This is the hook of a 6.3 t lever hoist: it hangs the hoist from slings and shackles outdoors, takes 61.8 kN (77 kN at proof) in line with its shank, and must have a bowl at least 60 mm across and pass 42 mm through its mouth. From the bowl's centre, Y up the shank, it turns in a split yoke whose seat is at y = 115, with a 33 mm bore chamfered 2 mm, a 48 mm pocket with a 1 mm root radius that ends at y = 133, and below them a 46 mm mouth from y = 97.5 to 102.5. A latch pivots on an M5 screw at (22.5, 83), between spring coils 10.3 mm apart, and shuts against the inside of the tip at (47.5, 17). Keep it light, as one person lifts the assembly overhead; 6,000 are needed a year.

Shock and bending call for a forging: 42CrMo4, drop-forged flat, with head and neck turned afterwards, then tempered to about 36 HRC and painted.

The neck is 32 mm, so it carries 61,800 / 804 = 77 MPa. The 47 mm head is 17 mm high, which leaves 1 mm of end play in the pocket. Its 1 mm chamfer clears the pocket's root radius, and a 2 mm fillet under it fits the bore's chamfer.

The bowl follows a 34 mm radius. Bending peaks on the inner edge at the back, where the section is 61 mm deep, so I put the metal there: a rim about 36 mm thick, with a back little more than half that to save weight. Towards the tip the section shrinks and turns round again, and the tip leans outward to lead slings in.

The latch lug is 10 mm thick, to fit between the coils, with a 5.1 mm hole for the screw. Forging alone can leave it about a millimetre too thick, and the coils give it only 0.3 mm of room, so its two faces are coined to 9.8 to 10 mm before the hole is drilled.

The part in CadQuery (millimetres):

```python
"""Hook."""

import math
import cadquery as cq

bowl_height = 84  # middle of the bowl above the hook's lowest point
draft_angle = 5
shoulder_y, shoulder_chamfer, shank_d, bowl_r = 100, 1.5, 40, 34
rim_t = 36
hook_rows = [
    ((shank_d / 2, shoulder_y), (-shank_d / 2, shoulder_y), shank_d, 0),
    ((18.5, 91.5), (-20.5, 95), 39, 0),
    ((16.5, 81.5), (-22, 89.5), 37.5, 0.1),
    ((14.5, 71.5), (-25, 84), 36.5, 0.3),
    ((11, 61), (-31.5, 79), rim_t, 0.55),
    ((4.5, 50), (-40.5, 75.5), rim_t, 0.8),
    ((-5, 39.5), (-53, 70), rim_t, 0.95),
    ((-16, 30.5), (-67.5, 60), rim_t, 1),
    ((-26.5, 22), (-82, 43), rim_t, 1),
    ((-33, 10.5), (-92.5, 20), rim_t, 1),
    ((-34.5, -2), (-95.5, -6), rim_t, 1),
    ((-31.5, -14), (-89, -33), rim_t, 1),
    ((-24, -24.5), (-73, -58), rim_t, 1),
    ((-13, -31.5), (-46, -77), rim_t, 1),
    ((0, -bowl_r), (-11, -bowl_height), rim_t, 1),
    ((13, -31.5), (24, -76), 35.5, 1),
    ((24, -24), (50.5, -56.5), 34, 1),
    ((31, -12.5), (65.5, -32), 31, 0.95),
    ((35, -1.5), (70.5, -12.5), 28, 0.8),
    ((41, 9), (72.5, 2), 24.5, 0.55),
    ((49.5, 19.5), (75.5, 13.5), 21, 0.3),
    ((58, 29), (79, 22), 18, 0.1),
    ((66, 36.5), (82.5, 28.5), 15.5, 0),
    ((72.5, 41), (84.5, 33.5), 13, 0),
    ((77.5, 42.5), (85, 37), 9.5, 0),
    ((81, 42), (83.5, 40), 3.5, 0),
]
round_section = [(0, 0), (0.6, 13), (3, 39), (14, 72), (30, 95), (50, 103), (70, 95), (86, 72), (97, 39), (99.4, 13), (100, 0)]
rim_section = [(0, 0), (1, 25), (3, 70), (12, 102), (27, 103), (42, 73), (58, 55), (80, 55), (97, 53), (99.2, 20), (100, 0)]
neck_d, neck_fillet = 32, 2
head_d, head_y, head_h, head_chamfer = 47, 115, 17, 1  # the chamfer clears the radius at the ledge's root
pivot = (22.5, 83)
lug_hole_d = 5.1
lug_r, lug_t, lug_edge_r, lug_root_r = 6, 10, 1.5, 1.5
lug_foot, lug_top = (8, 69), (12, 93)


def hook_section(inner, outer, thickness, rim):
    """Half a section of the hook, from its inner edge over to its outer edge."""
    inner, outer = cq.Vector(*inner, 0), cq.Vector(*outer, 0)
    poles = []
    for a, b in zip(round_section, rim_section):
        across, up = [(u * (1 - rim) + v * rim) / 100 for u, v in zip(a, b)]
        poles.append(inner + (outer - inner) * across + cq.Vector(0, 0, up * thickness / 2))

    # points of the uniform cubic B-spline at its knots
    points = [
        poles[0],
        (poles[1] * 3 + poles[2] * 7 + poles[3] * 2) * (1 / 12),
        *[(p + q * 4 + r) * (1 / 6) for p, q, r in zip(poles[2:-2], poles[3:-2], poles[4:-2])],
        (poles[-2] * 3 + poles[-3] * 7 + poles[-4] * 2) * (1 / 12),
        poles[-1],
    ]
    tangents = [(poles[1] - poles[0]) * 3, (poles[-1] - poles[-2]) * 3]
    curve = cq.Edge.makeSpline(
        points, tangents=tangents, parameters=[float(i) for i in range(len(points))], scale=False
    )
    return cq.Wire.assembleEdges([curve, cq.Edge.makeLine(outer, inner)])


def hook_half():
    """The hook's body and latch lug on one side of the parting."""
    nose = [
        (pivot[0] + lug_r * math.cos(math.radians(a)), pivot[1] + lug_r * math.sin(math.radians(a)))
        for a in (-65, 5, 75)
    ]
    lug = (
        cq.Workplane("XY")
        .moveTo(*nose[0])
        .threePointArc(nose[1], nose[2])
        .lineTo(*lug_top)
        .lineTo(*lug_foot)
        .close()
        .extrude(lug_t / 2, taper=draft_angle)
        .faces(">Z")
        .edges()
        .fillet(lug_edge_r)
    )
    half = lug.union(cq.Solid.makeLoft([hook_section(*row) for row in hook_rows]))
    root = cq.Vertex.makeVertex(neck_d / 2, pivot[1], lug_t / 2)
    root_edge = min(half.edges().vals(), key=lambda e: e.distance(root))
    return half.newObject([root_edge]).fillet(lug_root_r)


hook = hook_half().mirror("XY", union=True)

stem = (
    cq.Workplane("XY")
    .moveTo(0, shoulder_y)
    .lineTo(neck_d / 2 + neck_fillet, shoulder_y)
    .radiusArc((neck_d / 2, shoulder_y + neck_fillet), neck_fillet)
    .lineTo(neck_d / 2, head_y - neck_fillet)
    .radiusArc((neck_d / 2 + neck_fillet, head_y), neck_fillet)
    .lineTo(head_d / 2 - head_chamfer, head_y)
    .lineTo(head_d / 2, head_y + head_chamfer)
    .lineTo(head_d / 2, head_y + head_h - head_chamfer)
    .lineTo(head_d / 2 - head_chamfer, head_y + head_h)
    .lineTo(0, head_y + head_h)
    .close()
    .revolve(360, (0, 0, 0), (0, 1, 0))
)

heel, run = shank_d / 2 - shoulder_chamfer, 2 * shoulder_chamfer
shoulder_cut = (
    cq.Workplane("XY")
    .polyline([(heel, shoulder_y), (heel + run, shoulder_y - run), (heel + run, shoulder_y)])
    .close()
    .revolve(360, (0, 0, 0), (0, 1, 0))
)

lug_hole = cq.Workplane("XY").moveTo(*pivot).circle(lug_hole_d / 2).extrude(lug_t, both=True)

result = hook.union(stem).cut(shoulder_cut).cut(lug_hole)
```
